We need a piece that carries a 7 g electronics pack on the back of a living cockroach for three weeks.

Datum: the middle of the flat face that takes the pack; x forward, y left, z up from that face. A 19 × 13 mm adhesive patch lands on it, centred at y = 1. A battery hangs down beside it from y = 10.5.

The back below is domed; you'll have its surface as a file. Its depth below the datum at x = −10, 0 and 10 is about 3.5, 2.0 and 2.1 mm on the centre line, and 4.9, 3.6 and 4.2 mm at y = ±8.5. Three body plates meet at x = −5.3 and x = 2.7 and must keep some movement. Fitting may press 0.5 N on any one spot. Nothing may irritate the skin. We make 20 a year and can't pay for a mould.

The face must be flat and the underside must follow a dome without locking three plates together. A solid pad would fit the dome but tie the plates. I choose a 1 mm plate on separate columns.

The plate is 20 × 17 mm. It holds the whole patch, offset included, and stays 2 mm clear of the battery. Below it stand 7 × 6 columns, 2 mm square at 3 mm pitch, so 1 mm of air lies between them. The back's own surface trims their tips, which leaves lengths from about 0.7 to 3.9 mm.

The material is elastic resin, Shore 50A, about 2 MPa. A 3 mm column under 0.5 N shortens by 0.5 × 3 / (2 × 4) = 0.19 mm. Two rows still straddle the seams, and there only this softness helps.

Printing needs no mould. The mount is built on its flat face, so no supports scar the tips, and it is washed and cured through before it touches skin.

The part in CadQuery (millimetres):

```python
"""Mount."""

import math
import cadquery as cq

WAIST = (-2, 0, 11.6)  # middle of the last thoracic plate's rim
DROOP = 12  # the abdomen's slope
METANOTUM_FRONT = (6.5, 11.8, 12.6, 4.7)
MESONOTUM = ((6, 12.2, 12.6, 5.0), (10, 11.7, 12.7, 4.85), (14.5, 10.8, 12.7, 4.5))
PRONOTUM_AT, PRONOTUM, PRONOTUM_DIP = (14, 0, 12.7), (14, 11.3, 4.8), 4
HORN_AT, HORN_R = (23, 3, 14), 1.9  # the two humps of the pronotum
RIMS = ((13.1, 5.3), (13.3, 5.4), (13.3, 5.4), (13, 5.3), (12.6, 4.9), (11.6, 4.3), (9.8, 3.5), (6.8, 2.5))  # half width, half height
MOUNT_TOP, MOUNT_DIP = (11.5, 0, 19.5), 6
MOUNT_T = 1
COLUMN, COLUMN_PITCH, COLUMNS, COLUMN_L = 2, 3, (7, 6), 5
MOUNT = cq.Location(MOUNT_TOP, (0, MOUNT_DIP, 0))


def ellipsoid(half_axes, place):
    a, b, c = half_axes
    egg = cq.Workplane().sphere(1).rotate((0, 0, 0), (0, 1, 0), 90).val()
    egg = egg.transformGeometry(cq.Matrix([[a, 0, 0, 0], [0, b, 0, 0], [0, 0, c, 0]]))
    return cq.Workplane(obj=egg.moved(place))


def shaft(rows):
    """A body along x through oval sections: x, half width, height of the middle, half height."""
    body = cq.Workplane("YZ")
    for x, half_w, z, half_h in rows:
        body = body.copyWorkplane(cq.Workplane("YZ", origin=(x, 0, z))).ellipse(half_w, half_h)
    return body.loft()


def thorax_skin():
    slope = math.radians(DROOP)
    x, half_w, z, half_h = METANOTUM_FRONT
    metanotum = (
        cq.Workplane(cq.Plane(WAIST, (0, 1, 0), (math.cos(slope), 0, math.sin(slope))))
        .ellipse(*RIMS[0])
        .copyWorkplane(cq.Workplane("YZ", origin=(x, 0, z)))
        .ellipse(half_w, half_h)
        .loft()
    )
    place = cq.Location(PRONOTUM_AT, (0, PRONOTUM_DIP, 0))
    front = cq.Workplane().box(20, 30, 20, centered=(False, True, True)).translate(PRONOTUM_AT)
    pronotum = ellipsoid(PRONOTUM, place).intersect(front)
    x, y, z = HORN_AT
    horn = cq.Workplane().sphere(HORN_R).rotate((0, 0, 0), (0, 1, 0), 90)
    return (
        metanotum.union(shaft(MESONOTUM))
        .union(pronotum)
        .union(horn.translate((x, y, z)))
        .union(horn.translate((x, -y, z)))
    )


size = [(count - 1) * COLUMN_PITCH + COLUMN for count in COLUMNS]
skin = cq.Workplane(obj=thorax_skin().val().moved(MOUNT.inverse))
plate = cq.Workplane(origin=(0, 0, -MOUNT_T)).box(*size, MOUNT_T, centered=(True, True, False))
mount = (
    cq.Workplane(origin=(0, 0, -MOUNT_T))
    .rarray(COLUMN_PITCH, COLUMN_PITCH, *COLUMNS)
    .rect(COLUMN, COLUMN)
    .extrude(-COLUMN_L)
    .cut(skin)  # the tips follow the three thoracic plates
    .union(plate)
)

result = mount
```
